In the drive box of a hand exoskeleton, five electric push rods lie side by side on a metal floor. I need something across them that keeps them down and carries the circuit board above. Datum: the floor's top, y across the rods, z up. The rods' cases are 15 mm high and 20 wide here, 21 apart, and reach from y -52 to 52. They must stay free to slide lengthwise by 20 mm, as that is how the hand is released in an emergency. The floor has M3 threads at y ±56, and the board has 3.2 mm holes above them. A second bar, 33 mm further along the rods, shares the board, so that it can't tip. The rods' thrust is taken elsewhere, so this sees only their weight, knocks, and a hand pressing plugs into the board. 50 a year.

One bridge does both jobs: two legs on the floor and a beam over the cases, 119 mm long, 7 wide and 18.3 high. The opening is 15.3 mm high, 0.3 more than the cases, so the rods are kept down but still slide. It is 105.2 mm wide, which clears the outermost case by 0.6 mm.

Each leg has a 3.4 mm hole right through, so one long M3 screw holds board, bridge and floor together. The beam is only 3 mm thick and would sag under a hand. That does no harm: after 0.3 mm it rests on the cases, and they carry the push.

The loads don't ask for metal, so it is sintered PA12, built on its side.

CAD program (build123d, mm):

```python
"""Clamp bar. The floor's top, on which its legs stand, is at z = 8 here."""

from build123d import *

PLAY = 0.3
BOX_H = 39
AXIS_Z = 15.5
CLEAR_3 = 3.4
ROD_BODY = 15
CHASSIS_TOP = AXIS_Z - ROD_BODY / 2
CLAMP_Y = 56
CLAMP_W = 7
CLAMP_T = 3
BOARD_Z = AXIS_Z + ROD_BODY / 2 + PLAY + CLAMP_T
SUB = Mode.SUBTRACT
Z = Vector(0, 0, 1)


def block(x, y, z, mode=Mode.ADD, at=Location()):
    """A box between limits; a single number is a size about 0."""
    x, y, z = (sorted(v) if isinstance(v, tuple) else (-v / 2, v / 2) for v in (x, y, z))
    with Locations(at * Pos(sum(x) / 2, sum(y) / 2, sum(z) / 2)):
        return Box(x[1] - x[0], y[1] - y[0], z[1] - z[0], mode=mode)


def rod(start, along, d, length, mode=Mode.ADD, at=Location()):
    """A cylinder from start along a direction; a hole when it is subtracted."""
    with Locations(at * Plane(start, z_dir=along).location):
        return Cylinder(d / 2, length, align=(Align.CENTER, Align.CENTER, Align.MIN), mode=mode)


def board_bridge():
    """Keeps the five push rods down, with play to slide, and carries the board."""
    block(CLAMP_W, 2 * CLAMP_Y + CLAMP_W, (CHASSIS_TOP, BOARD_Z))
    block(CLAMP_W, 2 * CLAMP_Y - CLAMP_W + 0.2, (CHASSIS_TOP, BOARD_Z - CLAMP_T), SUB)
    fillet(edges().filter_by(Axis.Z).filter_by(lambda e: abs(e.center().Y) > CLAMP_Y), 2)
    for side in (-1, 1):
        rod((0, side * CLAMP_Y, 0), Z, CLEAR_3, BOX_H, SUB)


with BuildPart() as bar:
    board_bridge()

result = bar.part
```
